- Closes one end of a double-acting cylinder, holds the rod's bearing and seals, and brakes the piston over its last 20 mm.
- Depths run from the inner face.
- Barrel spigot: 97.98 mm, 16 mm long. Piston: 79.90 mm, stopping at 50 mm.
- Bush: 71.98 mm outside, from 50.5 to 116 mm. Its O-rings lie at 55, 73 and 90 mm; its feeds enter at 83 mm and its drain leaves at 108 mm.
- Rod: 55.94 mm. Lip seal 66 x 7.5 mm; wiper 64 x 5 mm.
- Manifold face, 65 mm from the axis: 11 mm port at 24 mm, bearing supply at 63 mm.
- Restrictor blocks on two sides take supply at 68 mm and return it at 83 mm.
- Four M16 tie rods on a 94 mm square; their nuts, 24 x 40 mm, must not stand out.
- 260 bar, parting force 132 kN. 60 a year.

Almost everything here is a stack of bores on one axis, so I mill a 130 mm square block, 140 mm long, and turn and grind the seats in one holding. The square gives the manifold its face at 65 mm and the restrictor blocks flat sides.

From the inner face come the 98 mm barrel seat, an 86 mm gallery for the chamber port, and an 80 mm pocket from 30 to 50 mm. The piston closes that pocket as it enters, which brakes it, and stops on its floor. The 72 mm bush seat follows, then the grooves for lip seal and wiper.

A 74 mm groove round the bush carries supply oil from the manifold to both restrictor blocks. Its sides are ramped, so the bush's O-rings slide past it uncut. The O-ring at 90 mm also crosses the four 4 mm restrictor ports at 83 mm. Its 2.5 mm cord, squeezed to 2 mm, can swell 0.5 mm into each, and a sharp edge would cut it there. So I round the ports' edges in the bush seat to 0.5 mm, once the seat is ground.

The tie rod nuts sink into 25 mm counterbores, 41 mm deep. I choose 42CrMo4 because pocket pressure can exceed chamber pressure while the piston brakes.

The part in FreeCAD (millimetres):

```python
"""Front cap."""

import FreeCAD as App
import Part
from FreeCAD import Vector
import math

DOWEL_D = 4
DOWEL_L = 12
CAP_W = 130
CAP_L = 140
CAP_CORNER = 2.5
CAP_EDGE = 1
BORE = 80
ROD_D = 56
SPIGOT_D = 98
SPIGOT_L = 16
GALLERY_D, GALLERY_END, CUSHION_END = 86, 30, 50  # the last 20 of each stroke run into a cushion of the barrel's bore
BUSH_D = 72
BUSH_END = 116
SUPPLY_GROOVE_D, SUPPLY_GROOVE, SUPPLY_RAMP = 74, (61, 70), 2  # in the cap, with ramps for the bush's O-rings
DRAIN_AT = 108
NECK_D, LIP_D, LIP_AT, LIP_W = 57, 66, 119, 7.5  # ISO 5597
WIPER_D = 64
WIPER_W = 5
WIPER_MOUTH_D = 61.5
WIPER_WALL = 2
PORT_X, PORT_AT, FEED_AT = -16, 24, 63
MANIFOLD_DOWEL_D, MANIFOLD_DOWEL_L, MANIFOLD_DOWELS = 8, 20, ((20, 24), (20, 36))  # in the front and the rear cap; unlike, so that the manifold fits one way
MAIN_TIE = 47
NUT_D = 24
NUT_SEAT_DEPTH = 41
BLOCK_AT = 83
BLOCK_SCREWS = (24, 22)
JET_Y, BLOCK_INLET, BLOCK_DOWEL = 11, 15, 24
BLOCK_PORT_ROUND = 0.5  # in the bush seat, where an O-ring of the bush slides over the ports
REST_AT = 45
REST_SCREW_X = 30
MANIFOLD_SCREW_X, MANIFOLD_SCREW_AT = 31, (16, 55)
POINT = 0.5 / math.tan(math.radians(59))
SIDES = {"+X": (1, 0, 0), "-X": (-1, 0, 0), "+Y": (0, 1, 0), "-Y": (0, -1, 0), "+Z": (0, 0, 1)}

# Each step of a hole is (kind, diameter, depth); a drill ends in a 118 degree point, the others in a flat floor
M10_TAPPED = (("tap", 10, 15), ("drill", 8.5, 19))  # M10 x 1.5


def dowelled(d, inside):
    """The reamed hole for a dowel that is pressed in so far."""
    return (("ream", d, inside + 0.5), ("drill", round(d - 0.2, 1), inside + 1.5))


def four(a, b):
    return [(-a, -b), (a, -b), (a, b), (-a, b)]


# Each entry is (side, points, steps)
CAP_WALL = (CAP_W - BUSH_D) / 2
CAP_HOLES = {
    "manifold screws": ("-Y", [(s * MANIFOLD_SCREW_X, -CAP_W / 2, z) for z in MANIFOLD_SCREW_AT for s in (-1, 1)], M10_TAPPED),
    "chamber port": ("-Y", [(PORT_X, -CAP_W / 2, PORT_AT)], (("drill", 11, CAP_WALL),)),
    "bearing feed": ("-Y", [(0, -CAP_W / 2, FEED_AT)], (("drill", 5, CAP_WALL + 2),)),
    "bush lock": ("-Y", [(0, -CAP_W / 2, DRAIN_AT)], (("tap", 12, CAP_WALL + 4), ("drill", 10.2, CAP_WALL + 8))),  # M12 x 1.75
    "drain": ("+Y", [(0, CAP_W / 2, DRAIN_AT)], (("tap", 12, 14), ("drill", 10.5, CAP_WALL + 2))),  # M12 x 1.5
}
for side, s in (("+X", 1), ("-X", -1)):
    CAP_HOLES["block screws " + side] = (side, [(s * CAP_W / 2, y, BLOCK_AT + z) for y, z in four(*BLOCK_SCREWS)], (("tap", 6, 10), ("drill", 5, 13)))  # M6 x 1
    CAP_HOLES["block ports " + side] = (side, [(s * CAP_W / 2, y, BLOCK_AT + z) for y, z in ((0, -BLOCK_INLET), (-JET_Y, 0), (JET_Y, 0))], (("drill", 4, CAP_WALL + 4),))
    CAP_HOLES["block dowel " + side] = (side, [(s * CAP_W / 2, 0, BLOCK_AT + BLOCK_DOWEL)], dowelled(DOWEL_D, DOWEL_L / 2))
CAP_DOWELS = [("-Y", [(x, -CAP_W / 2, z)], dowelled(MANIFOLD_DOWEL_D, MANIFOLD_DOWEL_L / 2)) for x, z in MANIFOLD_DOWELS]
FRONT_CAP_HOLES = {
    **CAP_HOLES,
    "manifold dowel": CAP_DOWELS[0],
    "tie rods": ("+Z", [(x, y, CAP_L) for x, y in four(MAIN_TIE, MAIN_TIE)], (("seat", NUT_D + 1, NUT_SEAT_DEPTH), ("drill", 17, CAP_L + 1))),
    "rest screws": ("+Y", [(s * REST_SCREW_X, CAP_W / 2, REST_AT) for s in (-1, 1)], M10_TAPPED),
}


def places(side, points):
    """A place on each hole's axis, with z pointing out."""
    z_dir = Vector(*SIDES[side])
    x_dir = Vector(0, -1, 0) if "Z" in side else Vector(0, 0, 1)
    rotation = App.Rotation(x_dir, z_dir.cross(x_dir), z_dir, "ZXY")
    return [App.Placement(Vector(*point), rotation) for point in points]


def cutter(steps):
    """What one hole takes away, from z = 0 down."""
    shapes = []
    for kind, d, depth in steps:
        shapes.append(Part.makeCylinder(d / 2, depth, Vector(0, 0, -depth)))
        if kind == "drill":
            shapes.append(Part.makeCone(0, d / 2, POINT * d, Vector(0, 0, -depth - POINT * d)))
    return shapes[0].multiFuse(shapes[1:]).removeSplitter()


def drill(part, table):
    """Cuts every hole of a table from the part."""
    for side, points, steps in table.values():
        tool = cutter(steps)
        for place in places(side, points):
            part = part.cut(tool.transformed(place.toMatrix()))
    return part


def ring(*points):
    """A half section (radius, height), revolved about z."""
    corners = [Vector(r, 0, z) for r, z in points]
    face = Part.Face(Part.makePolygon(corners + corners[:1]))
    return face.revolve(Vector(0, 0, 0), Vector(0, 0, 1), 360)


def band(inner_d, outer_d, z, width):
    """A plain ring or groove."""
    return ring((inner_d / 2, z), (outer_d / 2, z), (outer_d / 2, z + width), (inner_d / 2, z + width))


def cornered(width, height, corner):
    """A rectangle with its corners chamfered."""
    x, y = width / 2, height / 2
    points = [(-x + corner, -y), (x - corner, -y), (x, -y + corner), (x, y - corner),
              (x - corner, y), (-x + corner, y), (-x, y - corner), (-x, -y + corner)]
    corners = [Vector(a, b, 0) for a, b in points]
    return Part.Face(Part.makePolygon(corners + corners[:1]))


def ends(part):
    return [e for e in part.Edges if abs(e.CenterOfMass.z - CAP_L / 2) > CAP_L / 2 - 0.01]


def cap_bore():
    """From the inner face: barrel seat, port gallery, cushion, bush seat and neck."""
    seat, gallery, cushion, bush, neck = SPIGOT_D / 2, GALLERY_D / 2, BORE / 2, BUSH_D / 2, NECK_D / 2
    return [(seat + 1, 0), (seat, 3), (seat, SPIGOT_L), (gallery, SPIGOT_L), (gallery, GALLERY_END), (cushion + 0.5, GALLERY_END), (cushion, GALLERY_END + 0.5),
            (cushion, CUSHION_END), (bush + 0.8, CUSHION_END), (bush, CUSHION_END + 2.4), (bush, BUSH_END), (neck, BUSH_END), (neck, CAP_L)]


def supply_groove():
    """Its ramps run on past the bush's seat, into the air."""
    (start, end), root = SUPPLY_GROOVE, SUPPLY_GROOVE_D / 2
    air = BUSH_D - root
    return [(air, start - 2 * SUPPLY_RAMP), (root, start), (root, end), (air, end + 2 * SUPPLY_RAMP)]


def wiper_at(face):
    return face - WIPER_WALL - WIPER_W


def port_mouths(part):
    """The edges of the four restrictor ports that open into the bush seat itself."""
    def in_seat(point):
        return abs(math.hypot(point.x, point.y) - BUSH_D / 2) < 0.01 and abs(point.z - BLOCK_AT) < 3

    return [e for e in part.Edges
            if in_seat(e.valueAt(e.FirstParameter)) and in_seat(e.valueAt((e.FirstParameter + e.LastParameter) / 2))]


face = CAP_L  # where the rod leaves the cap

block = cornered(CAP_W, CAP_W, CAP_CORNER).extrude(Vector(0, 0, CAP_L))
block = block.makeChamfer(CAP_EDGE, ends(block))
block = drill(block, FRONT_CAP_HOLES)
block = block.cut(ring((0, 0), *cap_bore(), (0, CAP_L)))
block = block.cut(ring(*supply_groove()))
block = block.cut(band(ROD_D, LIP_D, LIP_AT, LIP_W))
block = block.cut(band(ROD_D, WIPER_D, wiper_at(face), WIPER_W))
block = block.cut(band(ROD_D, WIPER_MOUTH_D, face - WIPER_WALL, WIPER_WALL))
block = block.removeSplitter()
block = block.makeFillet(BLOCK_PORT_ROUND, port_mouths(block))

result = block
Part.show(result)
```
